In the base of a robot, the cable bundle needs a fixed point before it rises through the first joint. A bought P-clip holds it; this part holds the clip. Positions are from the joint's vertical axis, x forward and y left, and from the underside of a 6 mm motor plate above.
- The plate has a hole for an M4 screw at x −17, y 17.
- The clip needs a flat face at x −11, facing forward, with an M4 thread at y 17, 44 mm below the plate. The clip is 12 mm wide along the bundle.
- A motor's front stands at x −29.7.
- Someone may pull the bundle with 50 N during service.
- 300 a year, as cheap as possible.

A length of square 6061 bar does this without any milling: its drawn faces are flat enough for a clip. It is sawn to length and tapped in a jig.

The plate's hole and the clip's face are 6 mm apart in x, so 12 mm square bar puts both threads on its centre lines. Its back stays 6.7 mm clear of the motor. The bar is 50 mm long, which supports the clip's full 12 mm width round a thread 44 mm down.

The end thread is 11.5 mm deep, for a screw through the plate; the side thread goes right through. A 50 N pull bends the bar with 50 × 44 = 2,200 N mm, or 8 MPa in the plain section, so strength decides nothing here.

The model, in CadQuery:

```python
"""Clip bar. The origin is the middle of its upper end, against the plate at x -17, y 17 of the joint; here z points down, x forward and y right."""

import cadquery as cq

BAR_SIZE = 12
BAR_LENGTH = 50

# M4 threads
d = 4
pitch = 0.7
core = 3.3 / 2
depth = 11.5
drilled_depth = depth + 3 * pitch

foot_thread = (
    cq.Workplane("XZ")
    .polyline([
        (0, 0),
        (d / 2, 0),
        (d / 2, depth),
        (core, depth),
        (core, drilled_depth),
        (0, drilled_depth + 0.6 * core),
    ])
    .close()
    .revolve(360, (0, 0), (0, 1))
)

bar = (
    cq.Workplane("XY")
    .box(BAR_SIZE, BAR_SIZE, BAR_LENGTH, centered=(True, True, False))
    .cut(foot_thread)
)

# clip thread
bar = bar.faces(">X").workplane(origin=(0, 0, BAR_LENGTH - BAR_SIZE / 2)).hole(d)

result = bar
```
